- Holds a satellite receiver under the removable nylon hatch of a survey drone, with a clear view of the sky through it.
- Receiver: 9 g, 25 x 25 mm base, 7.5 mm high with its patch antenna; fixed with adhesive tape.
- Datum: the ground, z 0; y runs forward on the centreline from the body's blunt trailing edge, y 0.
- Two M3 screws come down through the hatch at y 318 and y 363. The seats under the hatch are 7 mm across, at about z 98.3 and z 93.1.
- Below, the battery's handle reaches z 80. It may stand anywhere from y 337 to 375.
- Landing shock of 6 g, so about 0.5 N.
- The tray leaves with the hatch at every battery change.
- One per aircraft, 60 a year.

The load is only half a newton; the room decides the shape. The receiver must lie level between a sloping hatch and the battery's handle.

The plate is therefore at z 81.5, which leaves 1.5 mm over the handle. It is 1.2 mm thick. Two 7 mm posts rise from it to the seats, about 10 mm long in front and 16 mm behind, and so take up the hatch's slope. Each is bored 4 mm for a heat-set M3 insert, since the screws come from above and a nut under the front post, 2.4 mm high, would strike the handle. The rear post stands clear of the handle, and takes the same insert for the sake of one kind of fixing.

The middle is 22 x 25 mm, enough to tape the receiver to. Elsewhere the plate is a strip only 9 mm wide.

PA12 lets radio signals pass. Sintering makes the unequal posts in one piece with the plate.

The part in OpenSCAD (millimetres):

```openscad
// GNSS tray. Hangs from the first two studs, and carries the satellite receiver.

$fn = 96;

STUD_Y = [363, 318];
STUD_PAD = 7;
GNSS_Z = 81.5;
GNSS_PLATE = 1.2;
STUD_Z = [95.3, 100.5];
STUD_SEAT = 2.2;  // depth of a stud's pad
STUD_HOLE = 4;  // M3 heat-set insert
eps = 0.1;

front = STUD_Y[0];
back = STUD_Y[1];

module block(u0, u1, v0, v1, radius) {
    translate([u0 + radius, v0 + radius])
        offset(r = radius)
            square([u1 - u0 - 2 * radius, v1 - v0 - 2 * radius]);
}

difference() {
    union() {
        translate([0, 0, GNSS_Z])
            linear_extrude(GNSS_PLATE) {
                block(-4.5, 4.5, back - 4.5, front + 4.5, 4);
                block(-11, 11, back + 10, front - 10, 3);
            }
        for (i = [0, 1])
            translate([0, STUD_Y[i], GNSS_Z])
                cylinder(d = STUD_PAD, h = STUD_Z[i] - STUD_SEAT - GNSS_Z);
    }
    for (i = [0, 1])
        translate([0, STUD_Y[i], GNSS_Z - eps])
            cylinder(d = STUD_HOLE, h = STUD_Z[i] - STUD_SEAT - GNSS_Z + 2 * eps);
}
```
